Between a servo motor and its planetary reducer, this piece keeps the two shafts in line and holds the motor's face 20 mm from the reducer's; 300 are needed a year. Measured from the reducer's face, which is 72 mm across with a 40 mm spigot 2.5 mm high and four M4 threads on a 60 mm circle, the motor's equal spigot enters from the far side, and its four M4 screws lie on a 63 mm circle, turned 45°. Inside, a 30 mm clamp collar spins from 5 to 16 mm, and a 3 mm key must reach its screw, which lies across the axis at 10.5 mm and 9.5 mm to one side; the motor turns with up to 3.8 N m, and dust must stay out.

Alignment decides this piece. One 40 mm bore runs right through and takes both spigots, so the two shafts share a single machined surface. It is turned from 6061-T6 bar, 72 mm across to match the reducer and 20 mm long; the holes are then milled. The bore leaves 5 mm round the spinning collar.

Four counterbores 5 mm deep sink the reducer's screws below the motor's face. The motor's own screws go into M4 threads 10 mm deep, at 45° between them.

A side hole in line with the clamp screw lets the key in after the motor is fitted. It has an M5 thread, wide enough for the 3 mm key, and a 10 mm seat, so a short screw can close it against dust. The outside is painted.

The model, in build123d:

```python
"""Motor adapter. One bore centres the reducer's spigot at z = 0 and the motor's at the other end."""

import math
from build123d import *

OUTPUT_FACE = 33
ADAPTER_FACE = 96
MOTOR_SEAT = 116
PITCH = {4: 0.7, 5: 0.8, 6: 1, 8: 1.25, 10: 1.5, 12: 1.75}
TAP_DRILL = {4: 3.3, 5: 4.2, 6: 5, 8: 6.8, 10: 8.5, 12: 10.2}
CLEAR = {4: 4.5, 5: 5.5, 6: 6.6, 8: 9}
LEAD_IN = 0.4                               # chamfer at both mouths of the bore and on both outer rims
BODY_D = 72
REDUCER_L = ADAPTER_FACE - OUTPUT_FACE
COLLAR_AT = 68
COLLAR_L = 11
CLAMP_OFF = 9.5
ADAPTER_L = MOTOR_SEAT - ADAPTER_FACE
ADAPTER_PCD = 60
ADAPTER_M = 4
ADAPTER_SINK = 5
ADAPTER_SINK_D = 8
MOTOR_TAP_L = 10
ACCESS_AT = COLLAR_AT + COLLAR_L / 2 - REDUCER_L
PLUG_M = 5
PLUG_SEAT = 28
PLUG_SEAT_D = 10
MOTOR_PILOT = 40
MOTOR_PCD = 63
MOTOR_M = 4
ON_END = (Align.CENTER, Align.CENTER, Align.MIN)
HANGING = (Align.CENTER, Align.CENTER, Align.MAX)


def polar(r, angle):
    return r * math.cos(math.radians(angle)), r * math.sin(math.radians(angle))


def circle_of(pcd, count, first=0):
    return [polar(pcd / 2, first + 360 * k / count) for k in range(count)]


def section(*points):
    """Half the section of a round piece about z, from (diameter, z) corners."""
    with BuildSketch(Plane.XZ) as sketch:
        with BuildLine():
            Polyline(*[(d / 2, z) for d, z in points], close=True)
        make_face()
    return sketch.sketch


def blind(d, depth, core, more, lead=0):
    """The room of a tapped or reamed hole that goes down from z = 0, with the drilled hole beyond it."""
    mouth = [(d + 2 * lead, 0), (d, -lead)] if lead else [(d, 0)]
    with BuildPart(mode=Mode.PRIVATE) as room:
        revolve(section((0, 0), *mouth, (d, -depth), (core, -depth), (core, -depth - more), (0, -depth - more - core / 2 * math.tan(math.radians(20)))), Axis.Z)
    return room.part


def tapped(m, depth, lead=0):
    return blind(m, depth, TAP_DRILL[m], 2 * PITCH[m], lead)


ADAPTER_HOLES = circle_of(ADAPTER_PCD, 4)
MOTOR_HOLES = circle_of(MOTOR_PCD, 4, 45)

with BuildPart() as adapter:
    Cylinder(BODY_D / 2, ADAPTER_L, align=ON_END)
    Hole(MOTOR_PILOT / 2)
    chamfer(adapter.edges().filter_by(GeomType.CIRCLE), LEAD_IN)
    with Locations(*[(*p, ADAPTER_L) for p in ADAPTER_HOLES]):
        CounterBoreHole(CLEAR[ADAPTER_M] / 2, ADAPTER_SINK_D / 2, ADAPTER_SINK)
    with Locations(*[(*p, ADAPTER_L) for p in MOTOR_HOLES]):
        add(tapped(MOTOR_M, MOTOR_TAP_L), mode=Mode.SUBTRACT)
    with Locations(Location((CLAMP_OFF, -PLUG_SEAT, ACCESS_AT), (90, 0, 0))):
        Cylinder(PLUG_SEAT_D / 2, PLUG_SEAT, align=ON_END, mode=Mode.SUBTRACT)
        Cylinder(PLUG_M / 2, PLUG_SEAT, align=HANGING, mode=Mode.SUBTRACT)

result = adapter.part
```
